On each side of a robot that weighs 1,950 kg with its load, a rocker joins the drive wheel to a castor and swings by 2.5 degrees each way. Its pivot must be fixed in two rocker plates, each 12 thick with a 20 mm bore, whose middles are 52 to either side of the pivot's centre. It turns in two dry composite bushes of 20 bore and 20 length, with their middles 69.7 to either side. Toward the plate each bush also has a flange, 1.5 thick, which stands 0.2 off the plate. The wheel stands outboard, so one bush takes nearly everything, up to 7 kN. Nothing may stand out beyond the bushes. 800 are needed a year.

A single shaft through both plates keeps their bores in line, which two stubs would not. It is turned from C45 bar from both ends and ground to two diameters.

The middle 116 mm, exactly over both plates, is 20.04 and is pressed in. The ends are 19.97 over 21.5 mm and run in the bushes. Being smaller, the end that goes in first also slips through both plates' bores without scoring them. The middle follows it, oiled, and is pressed 116 mm through the first plate before it sits in both. Chamfers of 0.8 lead the ends in. The whole is 159 long, and so ends just inside the bushes.

From the plate's outer face to the bush's middle is 11.7 mm, so 7 kN bends the shaft with 82 N m. That is 104 MPa at 20 diameter, which C45 bears without hardening. The bush sees 7,000 / (20 × 20) = 17.5 MPa, and swings only a few degrees.

The part in CadQuery (millimetres):

```python
"""Rocker shaft. Its middle is pressed into the rocker; its ends are f7 journals."""

import cadquery as cq

ROCKER_T = 12
ROCKER_X = 492
ROCKER_INNER_X = 388
PIVOT_D = 20
PIVOT_T = 20
PIVOT_FLANGE, PIVOT_JOURNAL = 1.5, 21.5
PIVOT_XS = (ROCKER_INNER_X - ROCKER_T / 2 - PIVOT_FLANGE - 0.2 - PIVOT_T / 2, ROCKER_X + ROCKER_T / 2 + PIVOT_FLANGE + 0.2 + PIVOT_T / 2)
PIVOT_L = round(PIVOT_XS[1] - PIVOT_XS[0] + PIVOT_T)
PIN_PLAY = 0.03
PIN_CHAMFER = 0.8
PRESS_FIT = 0.04


def turned(*points):
    """The half section (radius, z) of a round piece."""
    return cq.Workplane("XZ").polyline(points).close()


r, end, shoulder = (PIVOT_D - PIN_PLAY) / 2, PIVOT_L / 2, PIVOT_L / 2 - PIVOT_JOURNAL
half = [((PIVOT_D + PRESS_FIT) / 2, shoulder), (r, shoulder), (r, end - PIN_CHAMFER), (r - PIN_CHAMFER, end), (0, end)]
shaft = turned(*[(a, -z) for a, z in half[::-1]], *half).revolve(360, (0, 0, 0), (0, 1, 0))

result = shaft
```
